The turret turns on a robot's base and carries its arm. Forty a year, indoors, in dust. Axes: x rearwards, y up, z left, from the base axis at the underside.

- Base drive: 380 mm diameter, face at y 5; twelve M16 on radius 150; 90 mm cable tube, pressed in by a 92 mm seat.
- Shoulder (-390,360): drive flanges on faces z 225 and z -365, spigots 390 mm, twelve M12 on radius 215, 10.8 kN m each. Hubs 410 mm across turn between z -240 and 100.
- Levelling rod: 50 mm pin at (85,625), face z 241, 18 kN.
- Balancer: 50 mm pins at (246,356) beside a drum filling z -76 to 176; 14.7 kN.
- Buffers, 60 mm, M12: (-315,84), facing 49° up from rearwards, z 20, 88, -208; (-531,128), facing 108°, z -14, 54, -208.
- End stop: a slide 18 to 68 mm below the underside, met at x 104, z -303; 90 kN once.

Two drives face each other across the arm, so the natural shape is a fork: a base with a cheek on each side. Welded from plate it would need many thick pieces and stress relief. At forty a year a pattern pays, and ductile iron stands the shock of the end stop.

The cheeks are 40 mm thick, enough for M12 threads 23 mm deep. Both are bored to 390 mm on one axis. A 28 mm chin ties them together and carries the buffers' pads. The near cheek rises into a horn for the rod's pin. The balancer hangs between an ear on that cheek and a separate one at z -85, each 9 mm clear of the drum, and a 24 mm wall below joins the two.

The base is 43 mm thick, with its seat sunk 5 mm to centre it on the drive. The stop's lug is cast on, 64 mm across and 56 long, so it meets the slide 37 mm down on average: 90,000 x 37 / (π x 64³/32) = 130 MPa in a crash. The drives' seats on the cheeks get 3 mm of stock.

The part in CadQuery (millimetres):

```python
"""Turret."""

import math
import cadquery as cq

YAW = 199  # the arm's heading
SHOULDER = (-390, 360)  # from the turret's underside
CRANK_LEAD = 9
REAR_OFFSET = (475, 265)
DRAFT, STOCK = 2, 3
LEAD = 1
PIN_D, PIN_L = 10, 24  # spring pins ISO 8752, half in each piece: they clock the joints that carry an axis's torque
ZERO_D = 8
FIXTURE_D = 6.6  # holes by which a casting is screwed to the machine's table
PITCH = {3: 0.5, 4: 0.7, 5: 0.8, 6: 1, 8: 1.25, 10: 1.5, 12: 1.75, 16: 2, 20: 2.5}
CLEAR = {3: 3.4, 4: 4.5, 5: 5.5, 6: 6.6, 8: 9, 10: 11, 12: 13.5, 16: 17.5, 20: 22}
PLINTH_TOP = 440
LEG_H = 945
FOOT_SEAT = 1
TOP_T = 55
PEDESTAL_TOP = PLINTH_TOP - FOOT_SEAT + LEG_H + TOP_T
LEAN_RANGE, DROOP_RANGE, OVERRUN = (-44, 100), (-10, 126), 2  # the lower arm forward of upright; the forearm under level
BUFFER_D, BUFFER_H, BUFFER_STUD = 60, 40, 20  # on the chin, where they stop the lower arm and the crank
DOG_R, DOG_D, DOG_H = 320, 64, 56
AXIS_1 = dict(out_d=380, out_h=85, out_screws=(150, 12, 16), tube_d=90)
TURRET_Z = PEDESTAL_TOP + 80
TURRET_SEAT = PEDESTAL_TOP + AXIS_1["out_h"] - TURRET_Z
RV_FACE = 105
FLANGE_D = 470
FLANGE_SPIGOT_D = 390
FLANGE_SPIGOT_H = 20
FLANGE_SCREWS, FLANGE_PINS = (215, 12, 12), (4, -4)
BASE_T, BASE_FRONT, BASE_REAR = 43, -330, 230
NEAR_CHEEK, FAR_CHEEK, FAR_EAR = (185, 225), (-365, -325), (-105, -85)
ARM_SEAT = NEAR_CHEEK[1] - FLANGE_SPIGOT_H - RV_FACE
CRANK_SEAT = FAR_CHEEK[0] + FLANGE_SPIGOT_H + RV_FACE
HORN = (SHOULDER[0] + REAR_OFFSET[0], SHOULDER[1] + REAR_OFFSET[1])
TRUNNION, EAR_R, EAR_T = (246, 356), 68, 20
TURRET_CLIPS, DUCT_CLIP = [(-185, -112), (185, -230), (-150, 112)], (76, 325)  # x and z on the base; on the cheek under the duct
DUCT_SCREWS = [(20, 400), (80, 400), (88, 130), (-150, 72)]
LEAD_HOLE, LEAD_HOLE_D = (-250, 93), 44  # in the near cheek
CHEEK_RIBS = [[(-125, 522, 7), (-12, 630, 7)], [(171, 110, 7), (180, 242, 7)], [(180, 242, 7), (209, 271, 7)]]
VANE_FACE = NEAR_CHEEK[1] + 12
VANE_SCREWS = [(18, 18), (-18, 18)]
TURRET_ZERO = (-60, 270)  # seen from above
SEAL_S = (50, 68, 7)
PIN_GRIP = 50
PIN_FLANGE_D = 94
PIN_SCREWS = (36, 4, 8)
EYE_R = 58
ARM_ROWS = [(120, -140, 150, -104, 94, 24), (260, -114, 165, -105, 140, 24), (510, -78, 190, -105, 140, 24), (710, -66, 172, -105, 120, 24),
            (970, -55, 180, -157, 170, 24), (1120, -70, 140, -157, 157, 24), (1220, -92, 92, -157, 157, 24)]
ARM_PARTING = 20
LUG_RADIUS = 250
LUG_ANGLE = -103
LUG_R = 42
CRANK_LUG_R = 30
PLATE_OUT = 235
REAR_PIVOT = PLATE_OUT + 6  # the face of the levelling rod's pivot on the horn: the rod clears the drive's flange by 8


def polar(radius, angle):
    return cq.Vector(radius * math.cos(math.radians(angle)), radius * math.sin(math.radians(angle)), 0)


def turn(vector, angle):
    return polar(vector.Length, math.degrees(math.atan2(vector.y, vector.x)) + angle)


def xy(point):
    return point.x, point.y


def ring(screws, start=0, at=(0, 0)):
    """The places of a ring of screws (radius, count, thread)."""
    return [xy(cq.Vector(*at) + polar(screws[0], start + 360 * k / screws[1])) for k in range(screws[1])]


def belt(circles):
    """The outline that runs anticlockwise round circles (x, y, r); a negative r is a hollow corner, 0 a sharp one."""
    circles = [(cq.Vector(x, y), r) for x, y, r in circles]
    pairs = list(zip(circles, circles[1:] + circles[:1]))
    normals = [math.degrees(math.atan2((b - a).y, (b - a).x) - math.acos((p - q) / (b - a).Length)) for (a, p), (b, q) in pairs]
    first, radius = circles[0]
    path = cq.Workplane("XY").moveTo(*xy(first + polar(radius, normals[0])))
    for (_, (b, q)), now, then in zip(pairs, normals, normals[1:] + normals[:1]):
        path = path.lineTo(*xy(b + polar(q, now)))
        sweep = (then - now) % 360 if q > 0 else -((now - then) % 360)
        if q:
            path = path.threePointArc(xy(b + polar(q, now + sweep / 2)), xy(b + polar(q, now + sweep)))
    return path.close().val()


def disc(x, y, radius):
    return cq.Wire.makeCircle(radius, cq.Vector(x, y, 0), cq.Vector(0, 0, 1))


def prism(outline, height, taper=0):
    return cq.Workplane("XY").add(outline).toPending().extrude(height, taper=taper)


def slab(outline, low, high, parting=None, edge=0):
    """A cast slab from low to high with rounded edges, drafted both ways from the parting if it has one."""
    if parting is None:
        part = prism(outline, high - low).translate((0, 0, low))
    else:
        halves = [prism(outline, height, DRAFT) for height in (high - parting, low - parting) if height]
        part = halves[0]
        for half in halves[1:]:
            part = part.union(half)
        part = part.translate((0, 0, parting))
    if edge:
        part = part.faces(">Z" if parting == low else "<Z or >Z").edges().fillet(edge)
    return part


def over(z):
    return cq.Plane((0, 0, z), (1, 0, 0), (0, 0, 1))


def under(z):
    return cq.Plane((0, 0, z), (1, 0, 0), (0, 0, -1))


def cut(part, plane, points, profile):
    """Round cuts of a profile (r, z) down from a face: on one that looks along Z the points are the piece's own x and y."""
    flip = -1 if plane.zDir.z < -0.99 else 1
    tool = cq.Workplane("XZ").polyline(profile).close().revolve(360, (0, 0, 0), (0, 1, 0)).val()
    return (
        part.copyWorkplane(cq.Workplane(plane))
        .pushPoints([(x, y * flip) for x, y in points])
        .cutEach(lambda loc: tool.moved(loc), True)
    )


def point_depth(d):
    return d / 2 / math.tan(math.radians(59))


def bore(d, depth, lead=0):
    mouth = [(d / 2, -lead), (d / 2 + lead, 0)] if lead else [(d / 2, 0)]
    return [(0, -depth), (d / 2, -depth), *mouth, (0, 0)]


def drilled(d, depth):
    return [(0, -depth - point_depth(d)), (d / 2, -depth), (d / 2, 0), (0, 0)]


def tapped(d, depth):
    """A blind thread, with the core hole three pitches deeper."""
    core, deep = round(d - PITCH[d] - 0.01, 1), depth + 3 * PITCH[d]
    return [(0, -deep - point_depth(core)), (core / 2, -deep), (core / 2, -depth), (d / 2, -depth), (d / 2, 0), (0, 0)]


def pin_hole():
    return drilled(PIN_D, PIN_L / 2 + 1)


def faced(d, height=STOCK + 3):
    """Takes the stock off a boss, down to the face that it stands on."""
    return [(0, 0), (d / 2, 0), (d / 2, height), (0, height)]


def pin_seat(part, at, face):
    """The bore and screw holes for a pivot pin whose link has its face at z = face."""
    back = under(face - PIN_GRIP)
    part = cut(part, over(face), [at], faced(2 * EYE_R + 30, 25))
    part = cut(part, back, [at], faced(PIN_FLANGE_D + 4, 25))
    part = cut(part, back, [at], bore(SEAL_S[0], PIN_GRIP, LEAD))
    return cut(part, back, ring(PIN_SCREWS, 45, at), tapped(PIN_SCREWS[2], 17))


def carrier_pin(axis):
    return axis["out_screws"][0], 0


TURRET_WINDOW = [(-118, 150, 20), (40, 150, 20), (40, 356, 20), (-48, 356, 20)]
TURRET_FIXTURE_SIDE, TURRET_FIXTURE_BASE = [(-200, 62), (15, 75)], [(150, -260), (20, -300), (-200, -250), (-260, -60), (-250, 150), (-150, 160), (165, 145), (150, -150)]
LUG, DOG = polar(LUG_RADIUS, LUG_ANGLE), polar(DOG_R, 270 - YAW)


def buffer_seat(lean, at, normal):
    """Where a buffer stands whose face meets the lower arm at that lean, and the way it looks; at, normal: that place on the arm, and the way it looks."""
    return cq.Vector(*SHOULDER) + turn(at + polar(BUFFER_H, normal), 90 + lean), -polar(1, normal + 90 + lean)


ARM_FRONT = [cq.Vector(x, y) for x, _, y, *_ in ARM_ROWS[:2]]
ARM_FRONT_ANGLE = math.degrees(cq.Vector(1, 0).getAngle(ARM_FRONT[1] - ARM_FRONT[0]))
REAR_BUFFER = buffer_seat(LEAN_RANGE[0] - OVERRUN, LUG + polar(LUG_R, LUG_ANGLE - 72), LUG_ANGLE - 72)  # meets the balancer's lugs
FRONT_BUFFER = buffer_seat(LEAN_RANGE[1] + OVERRUN, (ARM_FRONT[0] + ARM_FRONT[1]) * 0.5, 90 + ARM_FRONT_ANGLE)  # meets the arm's front
CRANK_BUFFER_Z = CRANK_SEAT + 32  # a lug on the crank meets one more at each place
BUFFERS = [(REAR_BUFFER, (ARM_PARTING, ARM_SEAT - 12)), (FRONT_BUFFER, (ARM_PARTING - 34, ARM_PARTING + 34)), (REAR_BUFFER, (CRANK_BUFFER_Z,)), (FRONT_BUFFER, (CRANK_BUFFER_Z,))]
BUFFER_SEATS = [cq.Plane(at + cq.Vector(0, 0, z), cq.Vector(0, 0, 1), way) for (at, way), places in BUFFERS for z in places]
ARM_ZERO = cq.Vector(*SHOULDER) + polar(LUG_RADIUS, 90 + LUG_ANGLE)  # in line with the balancer's pin when the lower arm is upright


def crank_lug(buffer, droop):
    """The middle of the lug that meets a buffer at that droop."""
    at, way = buffer
    return turn(at + way * (BUFFER_H + CRANK_LUG_R) - cq.Vector(*SHOULDER), -droop - CRANK_LEAD)


CRANK_ZERO = cq.Vector(*SHOULDER) + turn(crank_lug(REAR_BUFFER, DROOP_RANGE[0] - OVERRUN), CRANK_LEAD)  # in line with the first lug when the forearm is level


def buffer_pad(buffer, places):
    """It stands on the chin, or out from its tip."""
    at, way = buffer
    side, edge = turn(way, -90), BUFFER_D / 2 + 2
    corners = [(-edge, -8), (-edge, -32), (edge, -32), (edge, -8)] if buffer is REAR_BUFFER else [(-edge, -8), (-edge, -22), (130, -104), (84, -8)]
    return slab(belt([(*xy(at + side * u + way * v), 8) for u, v in corners]), places[0] - edge - 4, places[-1] + edge + 4)


def turret_body():
    round_housing, toe = (*SHOULDER, FLANGE_D / 2), (BASE_FRONT + 22, 27, 25)
    near = belt([toe, (190, 27, 25), (315, 150, -100), (*TRUNNION, EAR_R), (190, 479, -55), (*HORN, 80), (-185, 567, -40), round_housing])
    far = belt([toe, (30, 27, 25), (30, 62, 25), round_housing])
    plan = belt([(BASE_FRONT + 40, 40 - VANE_FACE, 40), (BASE_REAR - 50, 50 - VANE_FACE, 50), (BASE_REAR - 120, -FAR_CHEEK[0] - 132, 120), (BASE_FRONT + 40, -FAR_CHEEK[0] - 52, 40)])
    body = (
        prism(plan, BASE_T).faces(">Z").edges().fillet(8)
        .rotate((0, 0, 0), (1, 0, 0), -90)
        .union(slab(near, *NEAR_CHEEK, NEAR_CHEEK[0] + 10, 8))
        .union(slab(far, *FAR_CHEEK, FAR_CHEEK[1] - 10, 8))
        .union(slab(disc(*SHOULDER, FLANGE_D / 2 - 4), NEAR_CHEEK[1] - 10, NEAR_CHEEK[1] + STOCK, NEAR_CHEEK[1] - 10))
        .union(slab(disc(*SHOULDER, FLANGE_D / 2 - 4), FAR_CHEEK[0] - STOCK, FAR_CHEEK[0] + 10, FAR_CHEEK[0] + 10))
        .union(slab(disc(*HORN, 66), NEAR_CHEEK[0] + 10, REAR_PIVOT + STOCK, NEAR_CHEEK[0] + 10))
        .union(slab(belt([(150, 27, 22), (200, 27, 22), (*TRUNNION, EAR_R)]), *FAR_EAR, None, 6))
        .union(slab(disc(*TRUNNION, 54), FAR_EAR[0] - STOCK, FAR_EAR[0] + 5))
        .union(slab(belt([(198, 35, 12), (198, 150, 12)]), FAR_EAR[0] + 8, NEAR_CHEEK[0] + 12))  # rear wall under the balancer
        .union(slab(belt([(-306, 29, 14), (-445, 140, 14)]), FAR_CHEEK[1] - 12, NEAR_CHEEK[0] + 12))  # chin under the hubs
    )
    for buffer, places in BUFFERS:
        body = body.union(buffer_pad(buffer, places))
    for rib in CHEEK_RIBS:
        body = body.union(slab(belt(rib), NEAR_CHEEK[1] - 10, NEAR_CHEEK[1] + 7, NEAR_CHEEK[1] - 10, 3))
    r = DOG_D / 2
    dog = (  # the lug that drags the stop's slide
        cq.Workplane("XY", origin=(DOG.x, 0, -DOG.y))
        .polyline([(0, 5), (r + 6, 5), (r + 6, 0), (r + 2, -2), (r, -8), (r, 3 - DOG_H), (r - 3, -DOG_H), (0, -DOG_H)])
        .close()
        .revolve(360, (0, 0, 0), (0, 1, 0))
    )
    return body.union(dog)


def turret_openings():
    """What is cast open."""
    return (
        slab(disc(*SHOULDER, FLANGE_SPIGOT_D / 2 - 4), FAR_CHEEK[0] - 30, NEAR_CHEEK[1] + 30)
        .union(slab(belt(TURRET_WINDOW), NEAR_CHEEK[0] - 5, NEAR_CHEEK[1] + 30))
        .union(slab(disc(*LEAD_HOLE, LEAD_HOLE_D / 2), NEAR_CHEEK[0] - 5, NEAR_CHEEK[1] + 30))
        .union(slab(disc(*HORN, SEAL_S[0] / 2 - 4), NEAR_CHEEK[0] - 10, REAR_PIVOT + 20))
        .union(slab(disc(*TRUNNION, SEAL_S[0] / 2 - 4), FAR_EAR[0] - 10, NEAR_CHEEK[1] + 30))
        .union(cq.Workplane("XZ", origin=(0, -5, 0)).circle(AXIS_1["tube_d"] / 2 - 3).extrude(-(BASE_T + 10)))
    )


base, underside = cq.Plane((0, BASE_T, 0), (1, 0, 0), (0, 1, 0)), cq.Plane((0, 0, 0), (1, 0, 0), (0, -1, 0))
seat = cq.Plane((0, TURRET_SEAT, 0), (1, 0, 0), (0, -1, 0))

turret = turret_body().cut(turret_openings())
for face, way in ((over(NEAR_CHEEK[1]), 1), (under(FAR_CHEEK[0]), -1)):
    turret = cut(turret, face, [SHOULDER], faced(FLANGE_D + 2))
    turret = cut(turret, face, [SHOULDER], bore(FLANGE_SPIGOT_D, 40, LEAD))
    turret = cut(turret, face, ring(FLANGE_SCREWS, 15, SHOULDER), tapped(FLANGE_SCREWS[2], 23))
    pins = [xy(cq.Vector(*SHOULDER) + polar(FLANGE_SCREWS[0] * way, angle)) for angle in FLANGE_PINS]
    turret = cut(turret, face, pins, pin_hole())
for face, at in ((over(NEAR_CHEEK[1]), ARM_ZERO), (under(FAR_CHEEK[0]), CRANK_ZERO)):
    turret = cut(turret, face, [xy(at)], bore(ZERO_D, NEAR_CHEEK[1] - NEAR_CHEEK[0]))
for face in BUFFER_SEATS:
    turret = cut(turret, face, [(0, 0)], tapped(12, BUFFER_STUD + 3))
turret = cut(turret, over(VANE_FACE), VANE_SCREWS, tapped(5, 10))
for face, room in ((over(NEAR_CHEEK[0] + EAR_T), 4), (under(FAR_EAR[0]), 18)):
    turret = cut(turret, face, [TRUNNION], faced(PIN_FLANGE_D + room, 25))
    turret = cut(turret, face, [TRUNNION], bore(SEAL_S[0], EAR_T, LEAD))
    turret = cut(turret, face, ring(PIN_SCREWS, 45, TRUNNION), tapped(PIN_SCREWS[2], 17))
turret = cut(turret, over(NEAR_CHEEK[1]), DUCT_SCREWS, tapped(6, 14))
turret = cut(turret, over(NEAR_CHEEK[1]), [DUCT_CLIP], tapped(5, 10))
turret = cut(turret, over(NEAR_CHEEK[1]), TURRET_FIXTURE_SIDE, bore(FIXTURE_D, NEAR_CHEEK[1] - FAR_CHEEK[0]))
turret = cut(turret, underside, [(0, 0)], bore(AXIS_1["out_d"], TURRET_SEAT, LEAD))
turret = cut(turret, seat, [(0, 0)], bore(AXIS_1["tube_d"] + 2, BASE_T))
turret = cut(turret, seat, [carrier_pin(AXIS_1)], pin_hole())
turret = cut(turret, base, [TURRET_ZERO], bore(ZERO_D, BASE_T))
turret = cut(turret, base, ring(AXIS_1["out_screws"], 15), bore(CLEAR[16], BASE_T))
turret = cut(turret, base, [(x, -z) for x, z in TURRET_CLIPS], tapped(6, 15))
turret = cut(turret, underside, TURRET_FIXTURE_BASE, bore(FIXTURE_D, BASE_T))

result = pin_seat(turret, HORN, REAR_PIVOT)
```
